This part closes the top and both sides of a sewing machine's control box, whose base tray is 420 mm wide and 360 mm deep, with front and rear walls 199 mm high and 412 mm wide, set midway, and side lips 24 mm high that hold M4 threads 14 mm above its underside, 130 mm to either side of the middle. The tray is unpainted zinc-plated steel, is earthed, and holds 220 V gear. An 80 mm fan on the right of the rear wall, with an open ring of 3,700 mm², must draw air across the servo drives, which stand on the left; counting from the tray's middle, the nearest neighbours are at 275 mm on the left and 240 mm on the right. The box stands on a shelf among lint, service staff open it from above, and 300 are needed a year.

The tray already has a front and a rear, so the cover needs only three faces. I bend it as a plain U from 1.5 mm steel sheet, with two bends and no welded corners, and paint it. It lifts straight off after four screws.

Painted all over, it would have no sure earth, and a loose 220 V lead could make it live. So before it is painted, I have a 12 mm circle round each screw hole masked on both faces. The screws then join its bare steel to the tray's earthed lips, through their heads and threads even where the paint round the circles holds the faces apart. A bare ring about 2 mm wide is left round each head, where a little rust may show.

Inside it is 420 mm wide, the same as the tray, and its top lies 1 mm over the tray's walls. The sides start 3 mm above the tray's underside, so they never carry the box. Four 4.5 mm holes meet the threads in the side lips.

Most air enters on the left, away from the fan, and so passes the drives on its way. Six slots, each 6 mm wide and 126 mm long, open about 4,500 mm². That is more than the fan's ring, so the slots don't throttle it.

The tray's walls end 4 mm short of the cover's sides, which leaves four upright gaps 176 mm high above the lips, about 2,800 mm² in all. Left open, those on the right would let air reach the fan without passing the drives. So after painting, soft foam strip 10 mm wide and 6 mm thick is glued inside the front and rear edges of both sides, from 25 mm above the tray's underside to the top. The ends of the walls press 2 mm into it. Its lower ends are cut at a slant, to slide past the walls as the cover goes on. Lifting the cover rubs the foam, so torn strip must be renewed at service. The 1 mm slits over the walls still leak, about 820 mm² in all.

The slots have no filter, and lint will get in. The box needs blowing out at service.

The model, in CadQuery:

```python
"""Box hood."""

import cadquery as cq

BOX_L = 420
BOX_W = 360
BOX_H = 200
CLEARANCE = {4: 4.5}


def row(count, pitch, middle=0):
    return [middle + (k - (count - 1) / 2) * pitch for k in range(count)]


def make_box_hood():  # its paint is masked round the screws, which earth it; foam strip inside the upright edges of its sides seals the tray's corners, and is left off here
    half, t = BOX_L / 2 + 1.5, 1.5
    base = cq.Workplane("XY", origin=(0, 0, 3))
    inside = (
        base.box(BOX_L, BOX_W, BOX_H - 3, centered=(True, True, False))
        .edges("|Y and >Z")
        .fillet(t)
    )
    hood = (
        base.box(2 * half, BOX_W, BOX_H + t - 3, centered=(True, True, False))
        .edges("|Y and >Z")
        .fillet(2 * t)
        .cut(inside)
    )
    slots = (
        cq.Workplane("YZ", origin=(-half, 0, 0))
        .pushPoints([(-50, z) for z in row(6, 14, 110)])
        .slot2D(120 + 6, 6)
        .extrude(t)
    )
    screw_holes = (
        cq.Workplane("YZ")
        .pushPoints([(-130, 14), (130, 14)])
        .circle(CLEARANCE[4] / 2)
        .extrude(half + 1, both=True)
    )
    return hood.cut(slots).cut(screw_holes)


result = make_box_hood()
```
